Two long members, one on each side, carry the printing force in the base of a hand-driven tabletop press. We need 800 a year.

Datum: the middle of the length, the outer face and the top face.
- The welded base frame is 500 x 380 mm outside; this member runs along the 500 mm. At both ends it meets a cross member 50 mm square, flush above and below.
- A rail stands on top, held by M8 screws with 16 mm washers, 15 mm in from the outer face, at 70 and 180 mm each side of the middle.
- A bearing block stands on top, held by M8 screws with 13 mm heads, 39 mm in, at 40 mm each side.
- The block pushes down and the rail pulls up with 1.25 kN in normal use and 4 kN when overtightened.
- All screws go in from below. The table is 28 mm beneath.
- Indoors, damp.

Push and pull are 24 mm apart across the member, so 4 kN also twists it with 96 N m. A closed section suits that, and I take 50 x 50 x 3 mm square tube in S235. It is sawn to 45 degree mitres, which close the corners, then drilled, welded into the frame and powder coated.

A screw clamping both walls would squeeze the hollow tube. So each hole is 9 mm in the top wall only, with a wider one below it: 17 mm lets a 16 mm washer through, and 14 mm lets a 13 mm head through. The heads sit inside the tube, pull on the top wall alone and leave the underside clear.

The weak spot is local. Bending of the whole tube is small, but at 4 kN I estimate that the top wall just reaches its yield of 235 MPa at the rim of one screw. That is to be tested.

The model, in CadQuery:

```python
"""Base side. The origin is the middle of the tube: the outer face is at y = -25 and the top face at z = 25."""

import cadquery as cq

LENGTH = 500
RAIL_Y = 192  # outer face of each rail
BASE, BASE_R = 50, 4  # square tube
SIDE_T = 3
BASE_Y = RAIL_Y - 2
SIDE_Y = BASE_Y - BASE / 2
RAIL_BOLTS_X, RAIL_BOLT_Y = (-180, -70, 70, 180), RAIL_Y - 17  # from below
RAIL_ACCESS, BLOCK_ACCESS = 17, 14  # let the screws' heads into the tube, so that only the top wall is clamped
CLEAR_M8 = 9
BLOCK_Y = 151
BLOCK_BOLT_X = 40


def mitred_tube(length, wall):
    """A side of the base along x, its outer face at -y."""
    inner = BASE - 2 * wall
    bore = cq.Workplane("XY").box(length, inner, inner).edges("|X").fillet(BASE_R - wall)
    tube = cq.Workplane("XY").box(length, BASE, BASE).edges("|X").fillet(BASE_R).cut(bore)
    mitre = (
        cq.Workplane("XY")
        .polyline([
            (-length / 2, -BASE / 2),
            (length / 2, -BASE / 2),
            (length / 2 - BASE, BASE / 2),
            (-length / 2 + BASE, BASE / 2),
        ])
        .close()
        .extrude(BASE, both=True)
    )
    return tube.intersect(mitre)


BASE_HOLES = ([(x, SIDE_Y - RAIL_BOLT_Y, RAIL_ACCESS) for x in RAIL_BOLTS_X]
              + [(s * BLOCK_BOLT_X, SIDE_Y - BLOCK_Y, BLOCK_ACCESS) for s in (-1, 1)])

side = mitred_tube(LENGTH, SIDE_T)
for x, y, access in BASE_HOLES:
    at = cq.Workplane("XY", origin=(x, y, 0))
    side = side.cut(at.circle(CLEAR_M8 / 2).extrude(BASE, both=True))
    side = side.cut(cq.Workplane("XY", origin=(x, y, 0)).circle(access / 2).extrude(-BASE))

result = side
```
